Left and right of a robot's battery bay, a frame must carry the upper body, about 5 kg, and let the batteries slide out sideways beneath it. Taking the deck's top and the bay's centre as datum, two batteries stand side by side on a 12 mm bed, together 130 mm from front to rear, 151 mm across and 94 mm high. The upper body's floor lies 116 mm up. Its four feet have vertical faces 101 mm from the centre line, with M5 threads 76 mm ahead and behind, 91 mm up. Straps over the batteries end 88 mm from the centre line, 32.5 mm ahead and behind. The deck has M4 tee nuts under these ends and, equally far from the centre line, 82 mm ahead and behind. A 5 g knock sideways puts 60 N on each foot. Ten frames a year.

The load is light but comes from the side, where a plate is weakest, so thickness is settled there. With 3 mm aluminium and posts 34 mm wide, 60 N acting 80 mm above the sill gives 4800 / (34 x 3²/6) = 94 MPa, well under the alloy's yield.

The frame is one laser-cut plate with one fold. Two posts stand 134 mm apart, which leaves 4 mm for padding the batteries. A sill 11 mm high joins them; it stays below the 12 mm bed, so a battery slides over it without being lifted.

The posts end at 116 mm and the floor rests on them. A 5.5 mm hole in each takes the foot's screw from outside, within reach of a driver.

The foot turns inward, 24.5 mm wide over the full 202 mm. Of its four 4.5 mm holes, the outer two lie near the posts, and the inner two also hold the ends of the straps.

CAD program (CadQuery, mm):

```python
"""Side frame. Two posts on a sill; the head rests on the posts, and the batteries go in between them."""

import cadquery as cq

clear = {3: 3.4, 4: 4.5, 5: 5.5, 6: 6.6}  # clearance holes by thread
plate_t = 3  # every bend has an inner radius of one thickness
base_y, head_square = 24, 152  # the bay's centre on the robot, which cancels out below, and the distance between the foot screws
frame_x, frame_h, frame_gap, frame_post_w, frame_sill, frame_foot = 101, 116, 134, 34, 11, 24.5
foot_screw_drop = 25
battery_size = (151, 65, 94)
battery_y = [base_y + s * battery_size[1] / 2 for s in (-1, 1)]
frame_screw_x, frame_screw_y = 88, (-82, 82, *[y - base_y for y in battery_y])  # the inner ones also hold the straps

back, outer, end = 2 * plate_t, frame_x + plate_t, frame_gap / 2 + frame_post_w

# The bent plate, foot and web in one profile
frame = (
    cq.Workplane("XZ")
    .moveTo(outer - frame_foot, 0)
    .lineTo(outer - back, 0)
    .tangentArcPoint((outer, back), relative=False)
    .lineTo(outer, frame_h)
    .lineTo(frame_x, frame_h)
    .lineTo(frame_x, back)
    .tangentArcPoint((outer - back, plate_t), relative=False)
    .lineTo(outer - frame_foot, plate_t)
    .close()
    .extrude(end, both=True)
)

# The gap between the posts, open at the top
gap = (
    cq.Workplane("XY", origin=(frame_x, 0, frame_sill))
    .box(plate_t, frame_gap, 2 * frame_h, centered=(False, True, False))
    .edges("|X")
    .fillet(1)
)
frame = frame.cut(gap)

# Rounded corners on the posts and the foot
frame = frame.faces(">Z").edges("|X").fillet(2)
frame = frame.faces("<X").edges("|Z").fillet(2)

frame_screws = (
    cq.Workplane("XY")
    .pushPoints([(frame_screw_x, y) for y in frame_screw_y])
    .circle(clear[4] / 2)
    .extrude(plate_t)
)
foot_screws = (
    cq.Workplane("YZ", origin=(frame_x, 0, 0))
    .pushPoints([(s * head_square / 2, frame_h - foot_screw_drop) for s in (-1, 1)])
    .circle(clear[5] / 2)
    .extrude(plate_t)
)

result = frame.cut(frame_screws).cut(foot_screws)
```
